The head of a small robot is turned by a drive in the trunk, and this part joins the two. z runs up the neck axis from the drive's middle, x to the side, y to the back.

From below comes a zinc hexagon, 8.6 across flats with 1° of taper, from z = 13.8 to 17.2, two flats facing ±y. It stands on a round zinc hub of 10 mm, whose top is at 13.8. An M2 x 6 screw goes down its middle into the shaft, whose tip is at 15.4. Within 13.5 of the axis the trunk's top is at z = 16.02 at most, at the front, and has a bore of 14.2 round the axis; to each side it slopes up from there to about 18 at x = ±15.5. Nothing may rub there.

On top, at z = 21, lies the head's floor, 2 thick, with 2.2 mm holes at (0, ±5.4) for 2 x 6 thread-forming screws, and locating holes of 2.6 at (±4.5, 0).

The head turns by 90° each way. The drive gives up to 0.91 N m, and the head is knocked in falls. The gap at the neck should not show. We need 20,000 a year.

All of the drive's torque passes through a socket only 3.3 mm deep, so the collar is moulded in glass-filled nylon, PA6-GF30. The socket is 0.04 smaller than the hexagon, and the taper lets the screw draw it up without play. The screw head sits in a 4.4 mm counterbore at z = 18.6, below the head's floor, with 1.4 mm of nylon between it and the hexagon.

A hub of 13 mm passes the trunk's bore with 0.6 of room all round. Above it the collar spreads to 28.4 mm and covers the bore; its underside at z = 16.35 stays 0.33 clear of the trunk at the front, and more elsewhere. In a fall the trunk can catch it there.

A ring-shaped hollow underneath keeps the skirt thin, so that it does not sink. Two pips of 2.5 mm locate the head, and two 1.6 mm pilot holes take its screws. The front has a small recess, 6.4 wide.

The part in build123d (millimetres):

```python
"""Collar."""

import math
from functools import cache
from build123d import *

DRAFT = 0.6  # on the straight walls of mouldings
TRUNK_Z = 257  # seam between chest and waist
HEAD_Z = 310.5
TONGUE_PRESS = 0.02
HEX_FLATS, HEX_Z, HEX_SEAT = 8.6, (13.8, 17.2), 18.6  # the zinc hexagon's width, its foot and top, and the seat of its screw
YOKE_SCREW = 6
YOKE_PIP = 4.5
PIP_D = 2.5
PIP_H = 1.4
PILOT = 1.6
CLEAR = 2.2
HEAD_ROOM = 4.4
DISC_D = 28
DISC_HUB = 13
NECK_H = 32.5
NECK_NOTCH = [(13.5, 48.3), (15.5, 50.4)]
COLLAR_FOOT = NECK_NOTCH[0][1] + 0.55
COLLAR_RECESS = (3.2, 11.8, 2.6)  # in its front: half width, back wall and depth from the top
NECK_SCREWS = [(0, -5.4), (0, 5.4)]


def sin(degrees):
    return math.sin(math.radians(degrees))


def cos(degrees):
    return math.cos(math.radians(degrees))


def shape(corners):
    """A closed outline through (x, y) or (x, y, radius) corners."""
    if sum(a[0] * b[1] - a[1] * b[0] for a, b in zip(corners, [*corners[1:], corners[0]])) < 0:
        corners = corners[::-1]
    spots, runs, edges = [Vector(*c[:2]) for c in corners], [], []
    for k, (corner, here) in enumerate(zip(corners, spots)):
        back, on = (spots[k - 1] - here).normalized(), (spots[(k + 1) % len(spots)] - here).normalized()
        r, half = corner[2] if len(corner) > 2 else 0, back.get_angle(on) / 2
        run = r * cos(half) / sin(half)
        runs.append((here + back * run, here + (back + on).normalized() * (r / sin(half) - r), here + on * run, r))
    for (start, middle, end, r), following in zip(runs, [*runs[1:], runs[0]]):
        if r:
            edges.append(Edge.make_three_point_arc(start, middle, end))
        edges.append(Edge.make_line(end, following[0]))
    return Face(Wire(edges))


def rect(x0, x1, y0, y1, r=0):
    return shape([(x0, y0, r), (x1, y0, r), (x1, y1, r), (x0, y1, r)])


def disc(d, x=0, y=0):
    return Face(Wire.make_circle(d / 2, Plane((x, y, 0))))


def prism(outline, z0, z1, draft=0, on=Plane.XY):
    """The outline extruded from z0 to z1 over a plane; it narrows on the way by the draft."""
    with BuildPart() as part:
        extrude(outline, amount=abs(z1 - z0), dir=(0, 0, 1), taper=draft)
        if z1 < z0:
            mirror(about=Plane.XY, mode=Mode.REPLACE)
    return on.offset(z0).location * part.solid()


def pocket(outline, z0, z1, draft=0, on=Plane.XY):
    add(prism(outline, z0, z1, draft, on), mode=Mode.SUBTRACT)


def holes(d, spots, z0, z1, draft=0, on=Plane.XY):
    add([prism(disc(d, *spot), z0, z1, draft, on) for spot in spots], mode=Mode.SUBTRACT)


def bosses(d, spots, z0, z1, draft=DRAFT, on=Plane.XY):
    add([prism(disc(d, *spot), z0, z1, draft, on) for spot in spots])


def lead_in(d, spots, z, way, size=0.3, on=Plane.XY):
    """A chamfer in the mouth of holes that run from z along way."""
    holes(d + 2 * size + 0.2, spots, z - 0.1 * way, z + way * (size + 0.05), 45, on)


def turned(profile):
    """A solid of revolution about z through (radius, z) corners."""
    with BuildPart() as part:
        revolve(Plane.XZ.location * shape(profile), Axis.Z)
    return part.solid()


CENTRE = [(0, 0)]


def hexagon(flats):
    return shape([(flats / 2 / cos(30) * cos(a), flats / 2 / cos(30) * sin(a), 0.4) for a in range(0, 360, 60)])


YOKE_SCREWS, YOKE_PIPS = [(0, -YOKE_SCREW), (0, YOKE_SCREW)], [(-YOKE_PIP, 0), (YOKE_PIP, 0)]


def yoke_seat(on, spots=YOKE_SCREWS):
    """Two pips and two pilot holes where the head is screwed on; on has z toward the head and y along the row of screws."""
    bosses(PIP_D, YOKE_PIPS, 0, PIP_H, 3, on)
    holes(PILOT, spots, 0, -4.6, on=on)
    lead_in(PILOT, spots, 0, -1, 0.2, on)


HUB_FOOT = HEX_Z[0] + 0.1


def drive_socket(top):
    """Cuts the socket for the zinc hexagon, and the hole and seat for its screw; heights from the drive's middle."""
    pocket(hexagon(HEX_FLATS - 2 * TONGUE_PRESS), *HEX_Z, 1)
    lead_in(HEX_FLATS, CENTRE, HUB_FOOT, 1)
    holes(CLEAR, CENTRE, HUB_FOOT, top)
    holes(HEAD_ROOM, CENTRE, top, HEX_SEAT)


NECK_Z = TRUNK_Z + NECK_H
COLLAR_TOP = HEAD_Z - NECK_Z


@cache
def make_collar():
    """z = 0 is the drive's middle; the hub turns freely in the trunk's top."""
    foot = COLLAR_FOOT - NECK_H
    with BuildPart() as collar:
        add(turned([(0, HUB_FOOT), (DISC_HUB / 2 - 0.06, HUB_FOOT), (DISC_HUB / 2, foot), (8.2, foot), (8.3, COLLAR_TOP - 1.8), (10, COLLAR_TOP - 1.8), (12.2, foot), (13.2, foot),
                    (14.2, foot + 1.6), (11.4, COLLAR_TOP - 1), (11, COLLAR_TOP), (0, COLLAR_TOP)]))
        pocket(rect(-COLLAR_RECESS[0], COLLAR_RECESS[0], -DISC_D, -COLLAR_RECESS[1], 0.4), COLLAR_TOP, COLLAR_TOP - COLLAR_RECESS[2], 3)
        drive_socket(COLLAR_TOP)
        yoke_seat(Plane.XY.offset(COLLAR_TOP), NECK_SCREWS)
    return collar.part


result = make_collar()
```
